Two of these pins per clamp connect a hydraulic cylinder to the jaws that lift a rail; 120 are needed a year.

Measured along the pin from its middle, the same on both sides:
- 7 to 27 mm: a self-lubricating bush, 20 mm bore, in the cylinder's eye.
- 33 to 45 mm: a steel arm, 12 mm thick, with a 20 mm reamed hole.
- Beyond 45 mm the space is free, with room to drive the whole pin out to either side.

The cylinder pushes with 19.6 kN, half to each arm, and the joint swings about 23° at each stroke. It gets no grease. The pin must not creep out under vibration. A depot fitter must be able to drive it out on site, after years in the rain.

Half the push, 9.8 kN, passes from the middle of a bush to the middle of an arm, 22 mm away. That bends the pin with 216 N·m, or 279 MPa in a 19.9 mm section. 42CrMo4 with 750 MPa at yield leaves a good margin; plain structural steel would leave little.

The pin is turned from bar, ground and zinc-plated against rust. It is ground 0.1 mm under the nominal 20, because plating thickens it and pressing narrows the bushes.

A head or thread would need more machining. Instead each end has a 5 mm cross hole for a spring pin, 48.3 mm from the middle. The spring pin's edge then stands 0.8 mm clear of the arm, so the joint turns freely, and the holes lie outside the bent length.

At 112 mm overall, 5 mm of steel remains outside each hole. To remove the pin, the fitter knocks out one spring pin and drives it through.

The part in CadQuery (millimetres):

```python
"""Cylinder pin."""

import cadquery as cq

PLATE = 12
WELDED_FLOAT = 0.4
LEAD_IN = 1
ARM_GAP = 66
PIN_D = 20
PIN_L = 112
SPRING_PIN_D = 5
PIN_PLAY = 0.1  # leaves a running fit once the pin is plated and the bushes are pressed in
SPRING_PIN_Y = ARM_GAP / 2 + PLATE + 2 * WELDED_FLOAT + SPRING_PIN_D / 2

pin = (
    cq.Workplane("XY")
    .circle((PIN_D - PIN_PLAY) / 2)
    .extrude(PIN_L / 2, both=True)
    .faces("<Z or >Z")
    .edges()
    .chamfer(LEAD_IN)
)

spring_pin_holes = (
    cq.Workplane("XZ")
    .pushPoints([(0, -SPRING_PIN_Y), (0, SPRING_PIN_Y)])
    .circle(SPRING_PIN_D / 2)
    .extrude(PIN_D, both=True)
)

result = pin.cut(spring_pin_holes)
```
